Each of the four 400 V bushings on an outdoor distribution transformer, 6,000 a year, needs an insulating cap that keeps rain out, presses a rubber seal onto the 12 mm stud and carries the terminal. Heights are from the bushing's unground porcelain top, 38 mm across: on it lies a hard pad ring 1 mm thick, 40 mm outside and 29 mm inside, and within that the seal, 22 mm across and 8.5 mm high when free, bevelled at 45° to 16 mm at its top, which must be pressed down to 7 mm; the terminal's 24 mm washer sits at 24 mm. The terminal nut gets 12 N·m, and its clamping force passes through cap and pad into the bushing, at −25 to +40 °C outdoors.

The cap has to insulate in the rain and carry the nut's force, about 12/(0.2 × 0.012) = 5 kN. Porcelain does both, as long as it is mainly compressed: under the washer 5,000 N on 298 mm² gives 17 MPa. The pad lies wholly outside the washer, so the force also steps out by about 7 mm on its way down and bends the cap as a ring: 5,000 × 7/(2π) = 5,600 N·mm, on a section modulus of some 1,100 mm³, pulls round its underside with about 5 MPa. Glazed porcelain bears some 30 MPa in tension. It is turned from leather-hard clay, glazed and fired.

The room for the seal ends in a 45° cone, 7 mm above the bushing. As the cap comes down, the cone drives the rubber inward onto the stud and down onto the porcelain. The cap then meets the pad, so the seal is squeezed by 1.5 mm however hard the nut is turned.

Fired parts vary and these are not ground. The skirt therefore has 2 mm of play on the radius round the bushing's top, and the 14 mm bore has 1 mm round the stud. The skirt reaches 3 mm below the joint, and the outside slopes away from the terminal, so water runs off past the seal.

The model, in CadQuery:

```python
"""LV cap."""

import cadquery as cq

FIRED_PLAY = 2
LV_NECK_R = 20
LV_TOP = 73
LV_NUT_Z = 97
LV_CAP_R = 25.5
STEM_BORE = 14
CAP_PAD_T = 1
CAP_SKIRT = 3
CAP_SHOULDER = 11
CAP_CONE_R = 19
CAP_TOP_R = 13.5
GLAND_R = 14.5
GLAND_H = 7
GLAND_TOP_R = 8
GLAND_CONE = 4


def half_section(*corners):
    """The half section of a round piece, with corners (r, z) or (r, z, radius)."""
    points = [c[:2] for c in corners]
    sketch = cq.Sketch().polygon(points + points[:1])
    for r, z, radius in (c for c in corners if len(c) == 3):
        corner = cq.selectors.NearestToPointSelector((r, z, 0))
        sketch = sketch.reset().vertices(corner).fillet(radius)
    return sketch.reset()


skirt_r = LV_CAP_R
neck_r = LV_NECK_R - 1
height = LV_NUT_Z - LV_TOP

recess, step = neck_r + FIRED_PLAY, GLAND_H - GLAND_CONE
profile = half_section(
    (STEM_BORE / 2, GLAND_H),
    (GLAND_TOP_R, GLAND_H),
    (GLAND_TOP_R + GLAND_CONE, step),
    (GLAND_R - 0.5, step),
    (GLAND_R, CAP_PAD_T),
    (recess, CAP_PAD_T),
    (recess + 0.5, -CAP_SKIRT),
    (skirt_r, -CAP_SKIRT, 2),
    (skirt_r - 0.5, CAP_SHOULDER, 5),
    (CAP_CONE_R, CAP_SHOULDER + 2, 3),
    (CAP_TOP_R, height, 1.5),
    (STEM_BORE / 2, height),
)

result = cq.Workplane("XZ").placeSketch(profile).revolve(360, (0, 0, 0), (0, 1, 0))
```
